An electric cylinder pushes a brake master cylinder, nose to nose. One bracket holds both on a vehicle's floor.
- Their common axis is level, 35 mm above the floor.
- Each has a 48 × 32 mm flange with two M5 screws, 17 mm either side of the axis. The push rod between them is 12 mm thick.
- Two hexagonal M5 spacers, 70 mm long, stand between the flanges on the same screw lines.
- The thrust is 1.2 kN at most, and tries to part the two units.
- Two M5 screws come up through the floor, midway between the units and 13 mm either side of their middle. Nobody can hold a nut there.
- The bay is damp but sheltered. 100 a year.

The thrust runs from one unit to the other and back, so the floor needs to feel none of it. A U of 3 mm S235 gives each flange an upright wall, 50 mm wide, and the 70 mm spacers just fit between the walls and close the loop.

The walls couldn't do this alone. At the top of the bend, 1.2 kN × 29 mm over a section of 50 × 3 mm would be 464 MPa, nearly twice the steel's yield. With the spacers in tension the walls mainly hold the units up.

An 18 mm hole in each wall clears the rod, with a 5.5 mm hole on either side for the screws. The base has two 6.4 mm holes for clinch nuts, so the finished unit is lowered in and screwed from below. The blank is laser cut, folded twice to an inner radius of 3 mm, and zinc plated.

The model, in build123d:

```python
"""Brake bracket, where it stands in the vehicle: z is up and the floor's top lies at z = 187.

The units' common axis runs along y, at x = -164 and z = 222; y = 0 is midway between them.
"""

from itertools import combinations
from math import radians, tan
from build123d import *

SIDES = (-1, 1)  # left, right
M5_CLEAR = 5.5
CLINCH_HOLE = 6.4
SKIN = 2
SKIRT_Z = 155
TUBE = 30
HALF = TUBE / 2
LOW_Z = SKIRT_Z + HALF
FLOOR_T = 2
FLOOR_Z = LOW_Z + HALF + FLOOR_T
BRAKE_X = -164
BRAKE_Z = 222
BRAKE_HALF = 38
BRAKE_T = 3
BRAKE_SCREW = 17


def mirrored(points):
    """An outline from its right half."""
    return [*points, *[(p[0], -p[1], *p[2:]) for p in reversed(points)]]


def holes(d, points, start, end, plane=Plane.XY):
    with BuildSketch(plane.offset(start)) as section:
        with Locations(*points):
            Circle(d / 2)
    extrude(section.sketch, end - start, mode=Mode.SUBTRACT)


def clipped(corners, point, inward):
    """What is left of an outline on the inward side of a line."""
    kept = []
    for a, b in zip(corners, corners[1:] + corners[:1]):
        da, db = (a - point).dot(inward), (b - point).dot(inward)
        kept += [a] * (da >= 0) + ([a + (b - a) * (da / (da - db))] if da * db < 0 else [])
    return kept


def fold_sheet(facets, outward, thick=SKIN, rounds=()):
    """Sheet behind flat facets, bent to an inner radius of one thickness wherever two of them share an edge.

    outward: about the way that the first facet looks; each further one borders an earlier one. rounds: (corner, radius).
    """
    facets = [[Vector(p) for p in facet] for facet in facets]
    normals = [sum((a.cross(b) for a, b in zip(f, f[1:] + f[:1])), Vector()).normalized() for f in facets]
    normals[0] *= 1 if normals[0].dot(Vector(outward)) > 0 else -1
    flats, bends = list(facets), []
    for i, j in sorted(combinations(range(len(facets)), 2), key=lambda pair: pair[1]):
        shared = [p for p in facets[i] if any((p - q).length < 1e-6 for q in facets[j])]
        if len(shared) != 2:
            continue
        start, along = shared[0], (shared[1] - shared[0]).normalized()
        into = [(way := normals[k].cross(along)) * (1 if way.dot(sum(facets[k], Vector()) / len(facets[k]) - start) > 0 else -1) for k in (i, j)]
        normals[j] = into[1].cross(along) * -into[0].cross(along).dot(normals[i])
        angle = normals[i].get_angle(normals[j])
        convex = into[1].dot(normals[i]) < 0
        setback = (2 * thick if convex else thick) * tan(radians(angle / 2))
        for k, way in zip((i, j), into):
            flats[k] = clipped(flats[k], start + way * setback, way)
        bends.append((i, j, start, along, into, setback, angle, convex))
    for flat, normal in zip(flats, normals):
        plane = Plane(flat[0], z_dir=normal)
        with BuildSketch(plane) as face:
            Polygon(*[tuple(plane.to_local_coords(p))[:2] for p in flat], align=None)
            for corner, radius in rounds:
                if any((p - Vector(corner)).length < 1e-6 for p in flat):
                    fillet(face.vertices().sort_by_distance(plane.to_local_coords(Vector(corner)))[0], radius)
        extrude(face.sketch, thick, dir=-normal)
    for i, j, start, along, into, setback, angle, convex in bends:
        spans = [[(p - start).dot(along) for p in flats[k] if abs((p - start).dot(way) - setback) < 1e-6] for k, way in zip((i, j), into)]
        a, b = (start + into[0] * setback + along * s for s in (max(map(min, spans)), min(map(max, spans))))
        edge = Face(Wire.make_polygon([a, b, b - normals[i] * thick, a - normals[i] * thick]))
        revolve(edge, Axis(a + normals[i] * (-2 * thick if convex else thick), normals[i].cross(normals[j])), angle)


ALONG_Y = Plane((0, 0, 0), (1, 0, 0), (0, -1, 0))  # x, z; its normal is -y
BRAKE_FEET = [(BRAKE_X + i * 13, 0) for i in (-1, 1)]

top = BRAKE_Z + 26
with BuildPart() as bracket:
    xs = (BRAKE_X - 25, BRAKE_X + 25)
    fold_sheet([mirrored([(x, BRAKE_HALF, FLOOR_Z) for x in xs]),
                *[[(xs[0], side * BRAKE_HALF, FLOOR_Z), (xs[1], side * BRAKE_HALF, FLOOR_Z), (xs[1], side * BRAKE_HALF, top), (xs[0], side * BRAKE_HALF, top)] for side in SIDES]],
               (0, 0, -1), BRAKE_T)
    holes(CLINCH_HOLE, BRAKE_FEET, FLOOR_Z, FLOOR_Z + BRAKE_T)
    holes(18, [(BRAKE_X, BRAKE_Z)], -BRAKE_HALF, BRAKE_HALF, ALONG_Y)
    holes(M5_CLEAR, [(BRAKE_X + i * BRAKE_SCREW, BRAKE_Z) for i in (-1, 1)], -BRAKE_HALF, BRAKE_HALF, ALONG_Y)

result = bracket.part
```
